Each jaw of a small four-jaw chuck is moved by a screw that travels in the chuck's own thread and takes the jaw along, both in and out.

Datum: the middle of the jaw's driving tooth, on the screw's axis; "in" is towards the chuck's centre.
- Thread in the chuck: M12 x 1.75, open along one side by a 6 mm slot.
- Tooth: 5.8 mm long and 5.4 mm wide, reaching in from the side to 3.5 mm from the screw's axis. The screw must turn freely round it.
- With the jaws closed, the datum is 14.5 mm from the chuck's centre. There four such screws, at right angles, must not touch.
- Turned from the rim with a hexagon key: 5 N m in use, 8 N m at most.
- Push on the tooth: up to 3.3 kN.
- Swarf and oil.
- 6,000 a year.

The screw is two short lengths of M12 thread joined by a neck in which the tooth rides, turned from 42CrMo4 bar.

The neck is 6 mm long, 0.2 mm more than the tooth, so there is little lost motion on reversing. Its 6 mm diameter passes the tooth's end by 0.5 mm. If the whole 8 N m went through it, the twist would be about 190 MPa; 0.3 mm fillets keep its corners from cracking.

Those fillets must also stay clear of the tooth's sharp-edged end. A 6.5 mm neck would be stronger, but the tooth would pass it by only 0.25 mm: with 0.5 mm fillets, the edge would land on the fillet under push, 0.07 mm short of the flat shoulder, and gouge it. On the 6 mm neck the 0.3 mm fillets end 0.2 mm short of the tooth's end, which leaves room for play in the thread, and the tooth bears on the flat shoulder.

Inwards the screw ends 7.5 mm from the datum, 7 mm from the chuck's centre with the jaws closed. The neighbours' sides lie at 6 mm, so all four clear each other.

Outwards it runs 10.5 mm, to hold a 6 mm hexagon socket 4 mm deep. The drilling under the socket stops short of the neck. Chamfers of 1 mm lead both ends into the slotted thread.

CAD program (OpenSCAD, mm):

```openscad
// Jaw screw.

$fn = 96;

EDGE = 0.5;
END_EDGE = 1;
JAW_M = 12;
SOCKET = 6;
SOCKET_DEPTH = 4;
// The neck's fillets stay clear of the tooth's end, 3.5 mm from the axis.
TOOTH_ROOT = 0.3;
NECK_D = 6;
NECK_L = 6;
SCREW_IN = 7.5;
SCREW_OUT = 10.5;
eps = 0.01;

function arc(x, y, r, from, to, steps = 12) =
    [for (i = [0:steps])
        let (a = from + (to - from) * i / steps)
        [x + r * cos(a), y + r * sin(a)]];

JAW_SCREW = concat(
    [
        [0, -SCREW_IN],
        [JAW_M / 2 - END_EDGE, -SCREW_IN],
        [JAW_M / 2, -SCREW_IN + END_EDGE],
        [JAW_M / 2, -NECK_L / 2 - EDGE],
        [JAW_M / 2 - EDGE, -NECK_L / 2]
    ],
    arc(NECK_D / 2 + TOOTH_ROOT, -NECK_L / 2 + TOOTH_ROOT, TOOTH_ROOT, 270, 180),
    arc(NECK_D / 2 + TOOTH_ROOT, NECK_L / 2 - TOOTH_ROOT, TOOTH_ROOT, 180, 90),
    [
        [JAW_M / 2 - EDGE, NECK_L / 2],
        [JAW_M / 2, NECK_L / 2 + EDGE],
        [JAW_M / 2, SCREW_OUT - END_EDGE],
        [JAW_M / 2 - END_EDGE, SCREW_OUT],
        [0, SCREW_OUT]
    ]
);

// A drilled hole that ends in the drill's point.
module drill(d, depth, point = 140) {
    tip = d / 2 / tan(point / 2);
    rotate_extrude()
        polygon([[0, -depth - tip], [d / 2, -depth], [d / 2, eps], [0, eps]]);
}

// For a 6 mm hexagon key, ISO 2936.
module socket() {
    // Half a facet's turn keeps the drill's corners off the hexagon's flats.
    rotate(180 / $fn)
        drill(SOCKET, SOCKET_DEPTH + 1);
    translate([0, 0, -SOCKET_DEPTH])
        cylinder(r = SOCKET / 2 / cos(30), h = SOCKET_DEPTH + eps, $fn = 6);
}

difference() {
    rotate_extrude()
        polygon(JAW_SCREW);
    translate([0, 0, SCREW_OUT])
        socket();
}
```
